This core carries the three-phase, two-pole winding of a small motor that runs in hot oil, round a rotor 45.4 mm across and 80 mm long with 0.3 mm of air between them. The winder asks for 24 slots, each with at least 45 mm² for wire and insulation and a 2 mm mouth. An aluminium casing with a 90 mm bore is shrunk over it cold-tight, and because that casing can loosen when hot, a 3 mm radial pin reaches 1.5 mm inside the bore 10 mm from one end to stop the core turning under 3.7 Nm; the line makes 1,500 a year.

Alternating flux needs thin sheets, so I stack 160 stampings of 0.5 mm M400-50A and interlock them in the press. Every feature must then be the same in every sheet.

Bore 46 mm gives the air gap. Parallel 3 mm teeth keep the flux density even along their length, and slots from radius 24 to 35 mm open from 3.3 to 6.2 mm wide, about 52 mm² each. The yoke behind them is 10 mm thick. With two poles it carries the flux of half a pole, 12 x 3 x (2/π) / 2 = 11.5 mm of tooth, so it runs only some 15% denser than the teeth.

Outside is 90.09 mm for the shrink fit. Aluminium outgrows steel by that 0.09 mm after about 86 K, hence the pin. Its notch, 3.3 mm wide and 1.7 mm deep, lies behind a tooth, whose root gives the flux some room, and runs the full length because one die stamps every sheet. The yoke has no iron to spare for it, though: from the notch's corners to the nearest slots only 8.4 mm is left, and there the yoke runs 11.5 / 8.4, some 37% denser than the teeth. That choke is only a few millimetres long, but it costs some magnetising current.

CAD program (build123d, mm):

```python
"""Stator core."""

import math
from build123d import *

SHRINK = 0.09
STATOR_D = 90
STATOR_BORE = 46
STACK = 80
SLOTS, TOOTH_W, SLOT_MOUTH, SLOT_TOP, SLOT_FLOOR, SLOT_R = 24, 3, 2, 24, 35, 1
LOCK_PIN_D = 3
LOCK_PIN_IN = 1.5
LOCK_ANGLE = 180 / SLOTS


def slot_half(x, inset=0):
    """Half the width of a stator slot between parallel teeth."""
    angle = math.pi / SLOTS
    return x * math.tan(angle) - (TOOTH_W / 2 + inset) / math.cos(angle)


def slot(inset=0, top=SLOT_TOP):
    floor = SLOT_FLOOR - inset
    with BuildSketch() as room:
        Polygon((top, -slot_half(top, inset)), (floor, -slot_half(floor, inset)), (floor, slot_half(floor, inset)), (top, slot_half(top, inset)), align=None)
        fillet(room.vertices().group_by(Axis.X)[-1], SLOT_R - inset)
    return room.face()


with BuildPart() as core:
    with BuildSketch():
        Circle((STATOR_D + SHRINK) / 2)
        Circle(STATOR_BORE / 2, mode=Mode.SUBTRACT)
        with PolarLocations(0, SLOTS):
            add(slot(), mode=Mode.SUBTRACT)
        with PolarLocations(SLOT_TOP, SLOTS):
            Rectangle(2 * SLOT_MOUTH, SLOT_MOUTH, mode=Mode.SUBTRACT)
        with PolarLocations(STATOR_D / 2, 1, LOCK_ANGLE):
            Rectangle(2 * (LOCK_PIN_IN + 0.2), LOCK_PIN_D + 0.3, mode=Mode.SUBTRACT)
    extrude(amount=STACK)

result = core.part
```
